Please design the bobbin for the closing coil of a contactor's electromagnet.

It slides on a round steel core of 40 mm diameter. The core stands on a flat yoke and ends in a 44 mm pole shoe; between yoke and shoe there are 81.5 mm, and the bobbin should be trapped there without play. Put the winding at the shoe's end. It has 2,600 turns and needs a room 52 mm long, from 23 to 39 mm in radius. A spring passes beside the coil, so stay within 44 mm of the core's axis.

The coil takes 2.2 A for a moment at each closing and 0.5 A for as long as the contactor is shut, so it gets warm. The material near it must not feed a fire. The rated supply is 220 V. Two go into each product, 800 a year in all.

A flanged spool with a thin wall suits injection moulding. I choose PBT with 30 % glass in a flame-retardant grade: it stays stiff when warm, and the flanges must hold back 2,600 turns.

The length is 81.5 mm, so yoke and shoe trap the bobbin and it needs no fastening. The barrel is 46 mm outside. Its flanges are 86 mm across, 4 mm higher than the winding all round and 1 mm inside the limit. Between them lie 52 mm at the roots. A plain neck of 22.5 mm reaches from the first flange to the yoke.

The mould's halves part along the axis, so the flanges taper toward the rim, from 4 and 3 mm at the root to 2 mm. Two cores meet in the middle of the bore, which is 40.2 mm there and 41.2 mm at the ends. That is their draft, and the tight middle still clears the steel core.

CAD program (CadQuery, mm):

```python
"""Coil bobbin. Its mould parts along the axis; two cores meet in the middle of the bore."""

import cadquery as cq

ROCKER_Y = 285
ROCKER_SQ = 20
ARMATURE_T = 12
SHIM_T = 0.5  # brass between armature and poles, so that the magnet lets go
YOKE_Y, YOKE = 158, (156, 91, 15)
COIL_D = 86
COIL_L = 58
CORE_D = 40
SHOE_T = 8
CORE_L = ROCKER_Y - ROCKER_SQ / 2 - ARMATURE_T - SHIM_T - YOKE_Y - YOKE[2]

end, r, rim = CORE_L - SHOE_T, CORE_D / 2, COIL_D / 2
start, lean = end - COIL_L, 1
profile = [
    (r + 0.6, 0), (r + 3, 0), (r + 3, start - lean), (rim, start), (rim, start + 3 - lean), (r + 3, start + 3),
    (r + 3, end - 3), (rim, end - 3 + lean), (rim, end), (r + 0.6, end), (r + 0.1, end / 2),
]
part = cq.Workplane("XZ").polyline(profile).close().revolve(360, (0, 0, 0), (0, 1, 0))

# the corners between barrel and flanges
part = part.edges(cq.selectors.RadiusNthSelector(2)).edges("not <Z").fillet(1)

result = part
```
